Something must keep a pedal from sliding inwards along its spindle, which is the end of a 12.7 mm steel rod that turns into the crank's arm through a 90 degree bend of 19 mm centreline radius. The polypropylene pedal has a 13 mm bore and, facing the bend, a recess 8 mm deep and 20.3 mm across at its floor, which lies 6.4 mm outward from where the bend begins. The pedal swivels on the part once a turn, dry, at 60 rpm, with at worst the foot's whole 250 N pushing sideways; the rod is highly stressed here and may not be drilled or grooved, and 200,000 pieces a year are needed.

The bend itself can act as the shoulder. This is a ring that slides on from the rod's tip until its flared mouth seats on the inside of the bend. The flare has the bend's inner radius, 19 - 6.35 = 12.65 mm, and reaches 6 mm into it. No pin, hole or glue is needed.

The other end stands 6 mm out from the start of the bend and leaves the pedal 0.4 mm of play. Its face has 144 mm2, so even 250 N sideways gives only 1.7 MPa. Acetal runs well dry against polypropylene and is moulded with a straight pull.

The bore is 12.9 mm, an easy slide over the rod. The outside is 18.8 mm, which leaves 0.75 mm all round in the recess, so the pedal rubs on the end face alone.

CAD program (OpenSCAD, mm):

```openscad
// Pedal stop. Its flared mouth seats on the inside of the crank's bend, which begins at z = 0.

$fn = 96;

ROD_D = 12.7;
BEND_R = 19;
STOP_D = 18.8;
STOP_BORE = 12.9;
STOP_L = 6;
STOP_FLARE = 6;

inside = BEND_R - ROD_D / 2;
flare = asin(STOP_FLARE / inside);
flare_steps = 16;

function flare_point(angle) =
    [STOP_BORE / 2 + inside * (1 - cos(angle)), -inside * sin(angle)];

module stop() {
    rotate_extrude()
        polygon(concat(
            [for (i = [0 : flare_steps]) flare_point(flare * i / flare_steps)],
            [
                [STOP_D / 2 + 0.2, -STOP_FLARE],
                [STOP_D / 2, STOP_L],
                [STOP_BORE / 2 + 0.06, STOP_L]
            ]
        ));
}

stop();
```
